An optical encoder reads a glass disc on a motor shaft. This part holds the lamp under the disc and the circuit board over it. The disc is already fixed when the part goes on, and lamp and board are already soldered together. 20,000 a year.

Heights are above the bracket's seat; x and y are from the shaft.
- Disc 36 mm across, at 12.5 to 13.5. Its hub is up to 20 mm across.
- Lamp: 5.4 mm rim resting at 5, at (0, -15.5). Two leads 2.54 apart run out below it to radius 19.6, then up.
- Board underside at 15.9, with four screws at radius 23.5 and 25°, 155°, 210° and 330°.
- Two M3 screws into the seat at radius 27, at 5° and 175°, with 0.5 mm of adjustment each way.
- Keep dust off the disc where possible. The bracket reaches about 90 °C.

With board and lamp joined, the disc has to enter from the side or through an opening. I make the part a horseshoe. Its opening is 37.2 mm wide and centred 8 mm off the shaft. Held 8 mm aside, it passes over the 36 mm disc with 0.6 mm to spare, then slides home and brings the lamp under the track.

PBT-GF30 stays stiff at 90 °C, and moulding forms seat, posts and wall in one shot. The floor is 2 mm thick. Four posts rise to 15.9 with pilot holes for 2.2 mm tapping screws. A thin wall on a 46 mm circle, broken only by the opening, keeps out some of the dust.

The lamp drops into a round seat with its ledge at 5, and a channel below lets its leads run outward. The feet have 4 mm holes for M3 screws, which gives the 0.5 mm of adjustment.

CAD program (build123d, mm):

```python
"""Encoder carrier."""

import math
from build123d import *

SEAT_END = 93.5
CARRIER_SCREW_R, CARRIER_SCREW_ANGLES = 27, (5, 175)  # one way only
DISC_START = 106
DISC_T = 1
TRACK_R = 15.5
OPTICAL_GAP = 0.2  # lines 0.039 apart keep four fifths of their contrast across it
RECEIVER = (5, 7.5, 1.8)  # radial, tangential, high
MASK_T = 0.4
BOARD_START = DISC_START + DISC_T + OPTICAL_GAP + MASK_T + RECEIVER[2]
BOARD_SCREW_R, BOARD_SCREW_ANGLES = 23.5, (25, 155, 210, 330)
CARRIER_OD, CARRIER_WALL, CARRIER_FLOOR, CARRIER_BOSS, CARRIER_FOOT, CARRIER_HOLE = 46, 1.6, 2, 5, 8, 4  # its holes let it be set by 0.5 each way
CARRIER_GAP, CARRIER_SLIDE = 37.2, 8  # a horseshoe: with lamp and board it goes over the disc, and then slides home
CARRIER_HIGH = BOARD_START - SEAT_END
LAMP_ANGLE = 270
LAMP_START = 98.5
LAMP_RIM = 5.4
LAMP_LEAD_R = 19.6
LAMP_PITCH = 2.54
UP = (Align.CENTER, Align.CENTER, Align.MIN)
DOWN = (Align.CENTER, Align.CENTER, Align.MAX)


def polar(radius, angle):
    return radius * math.cos(math.radians(angle)), radius * math.sin(math.radians(angle))


def outline(points, plane=Plane.XY):
    """A polygon; a point's third number rounds it."""
    with BuildSketch(plane) as sketch:
        Polygon(*[p[:2] for p in points], align=None)
        for radius in sorted({p[2] for p in points if len(p) > 2 and p[2]}):
            spots = [p[:2] for p in points if p[2:] == (radius,)]
            fillet([v for v in sketch.vertices() if any(math.dist((v.X, v.Y), s) < 1e-4 for s in spots)], radius)
    return sketch.sketch


def profile(points):
    """Half a section, as (radius, z) points, to revolve about z."""
    return outline(points, Plane.XZ)


def drafted(sketch, long, angle):
    """A sketch extruded along its normal (back, if long is negative), with sides that lean in by the angle."""
    face = sketch.faces()[0]
    way = face.normal_at() * math.copysign(1, long)
    with BuildPart() as part:
        extrude(sketch, abs(long), dir=way)
    return [s.draft([f for f in s.faces() if abs(f.normal_at().dot(way)) < 0.5], Plane(face.center(), z_dir=way), angle) for s in part.solids()]


CARRIER_SPOTS = [polar(CARRIER_SCREW_R, a) for a in CARRIER_SCREW_ANGLES]
BOARD_SPOTS = [polar(BOARD_SCREW_R, a) for a in BOARD_SCREW_ANGLES]
LAMP_SPOT = polar(TRACK_R, LAMP_ANGLE)

ledge, rim = LAMP_START - SEAT_END, CARRIER_OD / 2 - 0.1
with BuildPart() as carrier:
    with BuildSketch(mode=Mode.PRIVATE) as plan:
        Circle(CARRIER_OD / 2)
        for spot in CARRIER_SPOTS:
            SlotCenterPoint((0.75 * spot[0], 0.75 * spot[1]), spot, CARRIER_FOOT)
        with Locations(*BOARD_SPOTS):
            Circle(CARRIER_BOSS / 2 + 0.3)
    add(drafted(plan.sketch, CARRIER_FLOOR, 1))
    revolve(profile([(rim - CARRIER_WALL, CARRIER_FLOOR), (rim, CARRIER_FLOOR), (rim - 0.15, CARRIER_HIGH - 0.5), (rim - CARRIER_WALL + 0.15, CARRIER_HIGH - 0.5)]), Axis.Z)  # dust ring
    with BuildSketch(Plane.XY.offset(CARRIER_FLOOR)):
        with Locations(*BOARD_SPOTS):
            Circle(CARRIER_BOSS / 2 + 0.15)
    extrude(amount=CARRIER_HIGH - CARRIER_FLOOR, taper=0.7)
    with Locations(*[(x, y, CARRIER_HIGH) for x, y in BOARD_SPOTS]):
        Cone(0.83, 0.9, 7, align=DOWN, mode=Mode.SUBTRACT)  # for 2.2 tapping screws
    with Locations((*LAMP_SPOT, CARRIER_FLOOR)):
        Cone(LAMP_RIM / 2 + 1.5, LAMP_RIM / 2 + 1.35, ledge + 1, align=UP)  # the lamp's seat
    with Locations((*LAMP_SPOT, ledge)):
        Cone(LAMP_RIM / 2 + 0.04, LAMP_RIM / 2 + 0.08, CARRIER_FLOOR + 1, align=UP, mode=Mode.SUBTRACT)
    with BuildSketch(Plane.XY.offset(CARRIER_FLOOR)):
        with PolarLocations(TRACK_R - 1.2, 1, LAMP_ANGLE):
            Rectangle(LAMP_LEAD_R - TRACK_R + 2, LAMP_PITCH + 1, align=(Align.MIN, Align.CENTER))
    extrude(amount=ledge + 2, taper=-1, mode=Mode.SUBTRACT)  # way for its leads
    with Locations(*CARRIER_SPOTS):
        Hole(CARRIER_HOLE / 2)
    with BuildSketch():
        SlotCenterPoint((0, CARRIER_SLIDE + CARRIER_OD / 2), (0, CARRIER_SLIDE), CARRIER_GAP)
    extrude(amount=CARRIER_HIGH, taper=-0.6, mode=Mode.SUBTRACT)

result = carrier.part
```
